Design the rod that joins an air piston to two gripper fingers, 1,500 a year, with a stroke of 5.6 mm, a worst pull of 390 N shared by both fingers, and a push of 205 N that one finger may take alone. All distances run from the axis of a hardened 3 m6 x 10 cross pin that is pressed through the rod and drives a fork on each side; the forks are 7 mm wide, tilt up to 15 degrees, and their inner faces stand 4.3 mm apart. The rod slides in an 8 mm bronze bush and a rubber lip seal, whose front edge comes as near as 6.6 mm, and its far end, at 26 mm, sits in an 8 mm piston seat and is held by an M4 screw that reaches 6.1 mm into it.

Compressed air can be damp, and the lip seal needs a smooth rod that does not rust. Stainless 303 turns and taps easily, and the seal track is ground to 7.97 mm for the bush.

At the front, two flats leave a tongue 4 mm thick, which clears each fork by 0.15 mm. The flats end 5 mm behind the pin. The tilted forks reach back about 4.5 mm there, and the seal comes no nearer than 6.6 mm, so it always rides on the full round.

The pin hole is reamed to 2.98 mm for the press fit. The nose stands 3.5 mm ahead of its centre, leaving 2 mm of metal. The tongue's section is 30.5 mm², so beside the hole 30.5 - 2.98 x 4 = 18.6 mm² carries 390 N at 21 MPa. The 205 N on one fork is worse, since it acts about 3.3 mm off centre and bends the tongue: 205/18.6 + 205 x 3.3/11.3 mm³ = 71 MPa, which this steel still bears easily.

The M4 thread is 8.5 mm deep, so the screw clamps before it bottoms. A chamfer on the tapped end leads it through the seal.

The part in OpenSCAD (millimetres):

```openscad
// Rod. Along z from the cross pin; the tongue's flats face x.

$fn = 96;
eps = 0.01;

EDGE = 0.3; // broken edges and lead-ins
M4 = 4;
PITCH = 0.7;
TAP_DRILL = M4 - PITCH;
RUN_OUT = 3; // pitches drilled beyond a blind thread
DRILL_POINT = 118;
THREAD_LEAD = 0.2; // countersink beyond the major diameter, a side
SEAL_LEAD = 30; // angle of the lead-in for the rod seal, from the rod's axis
ROD_D = 8;
RUNNING_FIT = 0.03; // off the shaft's diameter
ROD_THREAD_DEPTH = 8.5;
ROD_REACH = 26; // cross pin to the end that carries the piston
TONGUE_T = 4;
TONGUE_NOSE = 3.5; // nose and shoulder from the cross pin
TONGUE_BACK = 5;
CROSS_PIN_D = 3;
CROSS_PIN_HOLE = CROSS_PIN_D - 0.02; // reamed for a press fit

// Length of a seal's lead-in that is so deep a side.
function lead_length(side, angle = SEAL_LEAD) = side / tan(angle);

// Length of a twist drill's point.
function point_length(d) = d / 2 / tan(DRILL_POINT / 2);

// Full-diameter depth of the tap drill under a blind thread.
function drilled_depth(depth) = depth + RUN_OUT * PITCH;

// The room of a countersunk blind thread, from z = 0 down.
module tapped_hole(d, depth) {
    r = d / 2;
    core = TAP_DRILL / 2;
    drilled = drilled_depth(depth);
    rotate_extrude()
        polygon([
            [0, eps], [r + THREAD_LEAD, eps], [r + THREAD_LEAD, 0],
            [r, -THREAD_LEAD], [r, -depth],
            [core, -depth], [core, -drilled],
            [0, -drilled - point_length(2 * core)]
        ]);
}

// Through the tongue along x, countersunk on the -x side.
module cross_pin_hole() {
    r = CROSS_PIN_HOLE / 2;
    end = TONGUE_T / 2;
    rotate([0, 90, 0])
        rotate_extrude()
            polygon([
                [0, -end - eps], [r + EDGE + eps, -end - eps],
                [r, -end + EDGE], [r, end + eps], [0, end + eps]
            ]);
}

module rod() {
    r = (ROD_D - RUNNING_FIT) / 2;
    difference() {
        rotate_extrude()
            polygon([
                [0, -TONGUE_NOSE], [r - EDGE, -TONGUE_NOSE], [r, EDGE - TONGUE_NOSE],
                [r, ROD_REACH - lead_length(EDGE)], [r - EDGE, ROD_REACH], [0, ROD_REACH]
            ]);
        for (side = [1, -1])
            translate([side * (TONGUE_T + ROD_D) / 2, 0, (TONGUE_BACK - TONGUE_NOSE - eps) / 2])
                cube([ROD_D, 2 * ROD_D, TONGUE_BACK + TONGUE_NOSE + eps], center = true);
        cross_pin_hole();
        translate([0, 0, ROD_REACH])
            tapped_hole(M4, ROD_THREAD_DEPTH);
    }
}

rod();
```
